- Carries a robot hand's upright palm plate on the round horn of the servo that turns it.
- Datum: the horn's axis and top face; x toward the thumb.
- Horn: 20 mm across, four M3 threads on a 14 mm circle at 45 degrees; the head of its centre screw is 6 mm across.
- Palm: its front face stands 14 mm in front of the axis. M2 threads at x = -12, -4 and 4, all 10.4 mm up.
- Two 2 mm dowels stand 1.5 mm out of the palm at x = -8 and 19.5, 10.4 mm up, and set its position.
- Two more M2 screws, which hold the thumb behind the palm, pass through at x = 15.2 (10.8 mm up) and 23.7 (9.9 mm up).
- Load: four fingertips pushed with 4 N each, on average 190 mm above the horn; 0.85 N m of twist.
- 200 a year, indoors.

A flat face on the horn and an upright face on the palm call for one folded angle. I cut it from 2 mm aluminium 5052-H32, which bends without cracking at a 2 mm inside radius, and anodise it.

The push gives 16 N x 190 mm = 3.0 N m. The weakest section runs through the front pair of horn holes, where about 28 mm of sheet is left: 3,000 / (28 x 2² / 6) = 160 MPa. The alloy yields near 190 MPa, so this rare case is covered, though not by much.

The bend is 32 mm wide. Beyond it the flange spreads to 44 mm, to take in all five screws and both dowels. The screw holes are 2.4 mm, so the screws only clamp. The dowel holes are 2.1 mm and do the locating; they are drilled after folding, so the bend's tolerance does not shift the palm. A 6.4 mm hole clears the horn's centre screw.

CAD program (CadQuery, mm):

```python
"""Wrist bracket.

The origin lies on the horn's top face, 12 mm in front of the horn's axis, which stands at y = 12; x toward the thumb, z up.
The heights in WRIST_SCREWS, DOWELS and THUMB_ROOT are from the table, 143.6 mm below the horn's top face.
"""

import math
import cadquery as cq

PLY = 3
RUBBER_H = 2.2
FOOT_TOP = RUBBER_H + PLY
DECK_H = 118
DECK_TOP = FOOT_TOP + DECK_H + PLY
CLEAR = {2: 2.2, 3: 3.4}
DISC_TOP = 17.4
DISC_PCD = 14
PALM_T, PALM_FRONT = 3, -14
PALM_BACK = PALM_FRONT + PALM_T
SHEET_T, BEND_R = 2, 2
WRIST_BEND, WRIST_DISC_R = (-9, 23), 26
WRIST_FLANGE = [(WRIST_BEND[0], 0), (WRIST_BEND[1], 0), (WRIST_BEND[1], 1), (27, 5), (27, 13), (-17, 13), (-17, 4), (WRIST_BEND[0], 1)]
WRIST_SCREWS = [(-12, 154), (-4, 154), (4, 154)]
DOWELS = [(-8, 154), (19.5, 154)]
DOWEL_HOLE = 2.1
CORE_T = 6
THUMB_ROOT = (56, -14, 166)
THUMB_DROOP = 5.5
THUMB_FLANGE_HOLES = [(-39.5, 5.5), (-31, 5.5)]


def polar(r, angle):
    return (r * math.cos(math.radians(angle)), r * math.sin(math.radians(angle)))


def spot(frame, *point):
    return (frame * cq.Location(cq.Vector(*point))).toTuple()[0]


THUMB_BASE = cq.Location(cq.Vector(*THUMB_ROOT), cq.Vector(0, 1, 0), THUMB_DROOP)
THUMB_BRACKET = THUMB_BASE * cq.Location(cq.Vector(0, PALM_BACK - THUMB_ROOT[1] + SHEET_T + BEND_R, -CORE_T - SHEET_T))
THUMB_SCREWS = [(p[0], p[2]) for p in (spot(THUMB_BRACKET, x, 0, -BEND_R - s) for x, s in THUMB_FLANGE_HOLES)]
DISC_HOLES = [polar(DISC_PCD / 2, 45 + 90 * k) for k in range(4)]

centre = SHEET_T + BEND_R


def wrist_disc():
    edge = PALM_FRONT + BEND_R
    rim_end = (WRIST_BEND[0], math.sqrt(WRIST_DISC_R**2 - WRIST_BEND[0] ** 2) - edge)
    return (
        cq.Workplane("XY")
        .moveTo(WRIST_BEND[0], 0)
        .lineTo(WRIST_BEND[1], 0)
        .threePointArc((WRIST_DISC_R, -edge), rim_end)
        .close()
        .extrude(SHEET_T)
        .edges("|Z")
        .edges(">Y")
        .fillet(4)
        .faces(">Z")
        .workplane(origin=(0, -edge, 0))
        .hole(2 * 3.2)  # pilot: the head of the horn's screw
        .pushPoints(DISC_HOLES)
        .hole(CLEAR[3])
    )


def wrist_bend():
    inner, outer = polar(BEND_R, 225), polar(BEND_R + SHEET_T, 225)
    return (
        cq.Workplane("YZ", origin=(WRIST_BEND[0], 0, 0))
        .moveTo(0, 0)
        .lineTo(0, SHEET_T)
        .threePointArc((inner[0], centre + inner[1]), (-BEND_R, centre))
        .lineTo(-BEND_R - SHEET_T, centre)
        .threePointArc((outer[0], centre + outer[1]), (0, 0))
        .close()
        .extrude(WRIST_BEND[1] - WRIST_BEND[0])
    )


def on_wrist_flange(points):
    return [(x, z - (DECK_TOP + DISC_TOP + centre)) for x, z in points]


def wrist_flange():
    return (
        cq.Workplane("XZ", origin=(0, -BEND_R, centre))
        .polyline(WRIST_FLANGE)
        .close()
        .extrude(SHEET_T)
        .edges("|Y and (<X or >X)")
        .fillet(2)
        .faces("<Y")
        .workplane(origin=(0, 0, centre))
        .pushPoints(on_wrist_flange(WRIST_SCREWS + THUMB_SCREWS))
        .hole(CLEAR[2] + 0.2)
        .pushPoints(on_wrist_flange(DOWELS))
        .hole(DOWEL_HOLE)
    )


result = wrist_disc().union(wrist_bend()).union(wrist_flange())
```
